- Upper half of the block that holds a quadcopter arm at a corner of its centre box. An arm must be changeable from above with the top plate off.
- Datum: the arm's axis, at the top plate's outer edge; x runs outward, z up.
- Arm: carbon tube, 20 mm outside, 1 mm wall, inner end at x = -46.5, with a 2.55 mm upright hole at x = -39.5 that must fix its length and roll.
- Top plate: underside at z = 17.5, edge 38 mm wide, 2.7 mm holes at (-5.5, ±17.5) and (-39, ±12).
- Lower half: meets this one at the arm's axis; M2.5 threads at (-32, ±12.5) and (-7.5, ±12.5).
- Load: 28 N upward at x = 233.
- Motor wires leave the tube's inner end.
- 1,200 a year, light, for outdoor use.

Thrust levers the tube up at the front and down at the back, so I grip it at two places and cut away the metal between. The front seat is 14 mm long and runs 11.5 mm past the plate in a tapering nose; the back one is 6.5 mm. Over the 44 mm between their middles, the front seat takes about 175 N.

It is milled from 6061-T6 and anodised black. Rails 7 mm high join the seats and carry the four clamp screws. Their heads sit well below the plate, and all go in from above. The face stops 0.2 mm short of the arm's axis, so the screws squeeze the tube before the halves meet.

A 2.48 mm hole over the back seat takes a pressed 2.5 mm dowel. At 6 mm long and flush on top, it reaches 3 mm into the bore: through the tube's wall, with room left for the wires. Four M2.5 threads, 6.5 mm deep, hold the top plate.

CAD program (CadQuery, mm):

```python
"""Corner clamp. The upper half: the clamp screws pass through its rails."""

from math import cos, hypot, radians, sin, sqrt
import cadquery as cq

M25 = 2.5
M25_CLEAR = 2.7
M25_CORE = 2.05
CLAMP_GAP = 0.4  # between the two sides of every tube clamp
ARM_D = 20
PLATE = 170
CORNER_R = 107  # from the centre to the plates' cut corners
EAR_FROM = 53  # where an ear leaves a plate's side
CLAMP_H = 17.5  # each half, from the arm's axis
NOSE_L, NOSE_W, NOSE_D = 11.5, 38, 21.6
CHEEK = (-1.4, 20, 6)  # x, y and radius of the blend between flank and nose
CLAMP_BACK, CLAMP_W, CLAMP_R = -43, 31, 3.5
PLATE_SCREWS = ((-5.5, 17.5), (-39, 12))
TAP_DEPTH, DRILL_DEPTH = 6.5, 8
WAIST_BACK, BAY_END, HATCH_W, POCKET_R = -36.5, -2.5, 19, 3.5
CLAMP_RAIL_H, CLAMP_WAIST, CLAMP_BAY_W = 7, -10, 30  # rails between the two seats take the screws' heads, and keep the plate face flat when these are tight
BRIDGE_H, BRIDGE_W = 13, 17  # over the tube
CLAMP_SCREWS, CLAMP_SCREW_Y = (-32, -7.5), 12.5  # all four go in from above, so an arm is changed with the landing gear on
PIN_D = 2.5
PIN_PRESS = 0.02
PIN_X = -39.5
SEAM = CLAMP_GAP / 2


def turned(x, y, angle):
    """A point turned about the z axis."""
    a = radians(angle)
    return x * cos(a) - y * sin(a), x * sin(a) + y * cos(a)


def on_clamp(x, y):
    """A point of the centre plates, as the corner clamp at 45 degrees has it."""
    along, across = turned(x, y, -45)
    return along - CORNER_R, across


def both_sides(points):
    return [(x, side * y) for x, y in points for side in (1, -1)]


def mirrored(corners):
    """The mirror images on -y, followed by the corners on +y on the way back."""
    return [*((x, -y, r) for x, y, r in corners), *reversed(corners)]


def rounded(corners):
    """A polygon through (x, y, corner radius)."""
    points = [(x, y) for x, y, _ in corners]
    sketch = cq.Sketch().polygon([*points, points[0]])
    for x, y, r in corners:
        if r:
            sketch = sketch.vertices(cq.selectors.NearestToPointSelector((x, y, 0))).fillet(r).reset()
    return sketch


FLANK = on_clamp(EAR_FROM, PLATE / 2)
EAR = [(*FLANK, 0), CHEEK, (0, NOSE_W / 2, 0)]
CLAMP_TAPS = both_sides(PLATE_SCREWS)
RAIL_HOLES = both_sides([(x, CLAMP_SCREW_Y) for x in CLAMP_SCREWS])


def clamp_outline():
    flare = FLANK[0] - (FLANK[1] - CLAMP_W / 2)
    return rounded(mirrored([(CLAMP_BACK, CLAMP_W / 2, CLAMP_R), (flare, CLAMP_W / 2, POCKET_R), *EAR]))


def clamp_bay(waist, width):
    """All that is cut down to the rails."""
    clear = CLAMP_W / 2 + 15
    return rounded(mirrored([(WAIST_BACK, clear, 0), (waist, clear, 0), (waist, width / 2, 1), (BAY_END, width / 2, POCKET_R)]))


def clamp_hatch():
    return rounded(mirrored([(WAIST_BACK, HATCH_W / 2, POCKET_R), (BAY_END, HATCH_W / 2, POCKET_R)]))


def clamp_channel():
    """The lightening cut over the bridge."""
    return rounded(mirrored([(CLAMP_BACK - 5, BRIDGE_W / 2, 0), (WAIST_BACK + 5, BRIDGE_W / 2, 0)]))


def make_nose():
    """Flows from the box's square corner to a circle round the arm."""
    corners = [(1, 1), (-1, 1), (-1, -1), (1, -1)]
    r = NOSE_D / 2 / sqrt(2)
    # where the rays to the box's corners meet the circle
    scale = NOSE_D / 2 / hypot(NOSE_W / 2, CLAMP_H)
    y, z = scale * NOSE_W / 2, scale * CLAMP_H
    above_seam = cq.Workplane("XY", origin=(0, 0, SEAM)).box(
        4 * NOSE_L, 2 * NOSE_W, 2 * CLAMP_H, centered=(True, True, False)
    )
    return (
        cq.Workplane("YZ")
        .polyline([(a * NOSE_W / 2, b * CLAMP_H) for a, b in corners])
        .close()
        .workplane(offset=NOSE_L)
        .moveTo(y, z)
        .threePointArc((0, NOSE_D / 2), (-y, z))
        .threePointArc((-NOSE_D / 2, 0), (-y, -z))
        .threePointArc((0, -NOSE_D / 2), (r, -r))
        .threePointArc((NOSE_D / 2, 0), (y, z))
        .close()
        .loft(ruled=True)
        .intersect(above_seam)
    )


bay = clamp_bay(CLAMP_WAIST, CLAMP_BAY_W)
outline, hatch, channel, nose = clamp_outline(), clamp_hatch(), clamp_channel(), make_nose()

half = (
    cq.Workplane("XY", origin=(0, 0, SEAM))
    .placeSketch(outline)
    .extrude(CLAMP_H - SEAM)
    .union(nose)
)
for shape, floor in ((channel, BRIDGE_H), (bay, CLAMP_RAIL_H), (hatch, 0)):
    half = half.cut(cq.Workplane("XY", origin=(0, 0, floor)).placeSketch(shape).extrude(CLAMP_H))
half = half.cut(cq.Workplane("YZ").circle(ARM_D / 2).extrude(2 * abs(CLAMP_BACK), both=True))

result = (
    half.copyWorkplane(cq.Workplane("XY", origin=(0, 0, CLAMP_H)))
    .pushPoints(CLAMP_TAPS)
    .hole(M25, TAP_DEPTH)
    .pushPoints(CLAMP_TAPS)
    .hole(M25_CORE, DRILL_DEPTH)
    .pushPoints(RAIL_HOLES)
    .hole(M25_CLEAR)
    .pushPoints([(PIN_X, 0)])
    .hole(PIN_D - PIN_PRESS)
)
```
